- Two of these, joined face to face, make the trailing wheel of a robotic mower. 200,000 a year.
- Datum: the axle's axis and the wheel's middle plane; mm.
- The axle runs 42 above the lawn.
- Two plastic bushes run on it, one from each side: 12.1 outside, 7 long, with a 37.6 flange, 1.7 thick and 2.3 round the axle. Over the bushes the wheel must fit between shims 45 apart.
- The stem's arm passes 36 to one side; its cross bar clears a radius of 51.
- The wheel pivots on the spot when the mower turns, and mustn't cut the turf.
- Worst load 143 N; mud, wet grass, hosing.

The wheel turns on the spot, so a square edge would dig in. The tread is a barrel: 42 mm in radius at the middle, 0.9 mm less at 11 mm out and 5 mm less near the side. Sixteen grooves cross its middle, 1 mm deep there and running out 12 mm to each side.

A barrel that is hollow inside can't be drawn from a mould in one piece, so it is split at its widest plane. Each half has two clearance holes and two screw pilots on a radius of 15.5 mm, set so that one half turned round screws to another. One injection mould therefore makes the whole wheel.

PP is tough and sheds mud; the wall is 2.8 mm. The hub's outer end takes the bush, and a recess 2 mm deep sinks its flange, which keeps the wheel within the 45 mm between the shims.

CAD program (CadQuery, mm):

```python
"""Caster half."""

import math
import cadquery as cq

CASTER_R = 42
CASTER_W = 44
PILOT = {2.9: 2.3, 3.5: 2.75, 4.2: 3.3}  # for thread-forming screws in plastic
BUSH_L, CASTER_SCREW_R = 7, 15.5


def polar(r, angle):
    return r * math.cos(math.radians(angle)), r * math.sin(math.radians(angle))


def slope(degrees):
    return math.tan(math.radians(degrees))


def turned(points, rounds):
    """An outline (radius, z) revolved about z, with the given corners rounded."""
    sketch = cq.Sketch().polygon([*points, points[0]])
    for corner, radius in rounds:
        sketch = sketch.reset().vertices(cq.selectors.NearestToPointSelector((*corner, 0))).fillet(radius)
    return cq.Workplane("XZ").placeSketch(sketch.reset()).revolve(360, (0, 0), (0, 1))


def post(at, d, z0, z1, draft):
    """A boss or pin of diameter d at z0, narrowing toward z1 by its draft."""
    height = abs(z1 - z0)
    return cq.Workplane(obj=cq.Solid.makeCone(
        d / 2, d / 2 - height * slope(draft), height, cq.Vector(*at, z0), cq.Vector(0, 0, math.copysign(1, z1 - z0))
    ))


def groove_outline(grow):
    """The section of a tread groove, with each side moved outward by grow."""
    side = grow * math.hypot(1, 0.6)
    outer, inner = 2.2 + 0.6 * grow + side, 1 - 0.6 * grow + side
    return [(r + 1 + grow, -outer), (r + 1 + grow, outer), (r - 1 - grow, inner), (r - 1 - grow, -inner)]


half, r = CASTER_W / 2, CASTER_R
tread = lambda w: [(r - w, 0), (r - 0.6 - w, 11 - w * 0.2), (r - 5 - w * 0.7, half - 1.2 - w * 0.8), (19.3 + w, half - w)]
screws, pilots = [polar(CASTER_SCREW_R, a) for a in (45, 225)], [polar(CASTER_SCREW_R, a) for a in (135, 315)]

outer = tread(0)
wheel = turned([(0, 0), *outer, (19.2, half - 2), (0, half - 2)], [(outer[1], 18 - 2), (outer[2], 7)])

inner = tread(2.8)
room = turned(
    [(8.3, -1), (r - 2.8, -1), *inner[1:], (21.8, half - 4.6), (8.6, half - 4.6)],
    [(inner[1], 13), (inner[2], 4.5)],
)
for at in screws:
    room = room.cut(post(at, 9.2, -2, half, -0.6))
for at in pilots:
    room = room.cut(post(at, 6.2, -2, half, -0.6))
wheel = wheel.cut(room)

# grooves across the tread
groove = (
    cq.Workplane("XY", origin=(0, 0, -1))
    .polyline(groove_outline(0)).close()
    .workplane(offset=19)
    .polyline(groove_outline(19 * slope(0.7))).close()
    .loft(ruled=True)
)
for k in range(16):
    wheel = wheel.cut(groove.rotate((0, 0, 0), (0, 0, 1), 180 / 16 + 360 * k / 16))

# hub bore and the screws that join the halves
wheel = wheel.cut(post((0, 0), 12, half - 2, 0, 0.6)).cut(post((0, 0), 12.7, -1, half - 2 - BUSH_L, 0.6))
for at in screws:
    wheel = wheel.cut(post(at, 6.2, half, 3, 0.6))
    wheel = wheel.cut(cq.Workplane("XY", origin=(*at, -1)).circle(3.2 / 2).extrude(5))

# d holds at half the depth of the pilot holes
d, lead, taper = PILOT[2.9], 0.3, 14 / 2 * slope(0.6)
bore = (
    cq.Workplane("XZ")
    .polyline([(0, -0.05), (d / 2 + taper + lead + 0.05, -0.05), (d / 2 + taper, lead), (d / 2 - taper, 14), (0, 14)])
    .close()
    .revolve(360, (0, 0), (0, 1))
)
for at in pilots:
    wheel = wheel.cut(bore.translate((*at, 0)))

result = wheel
```
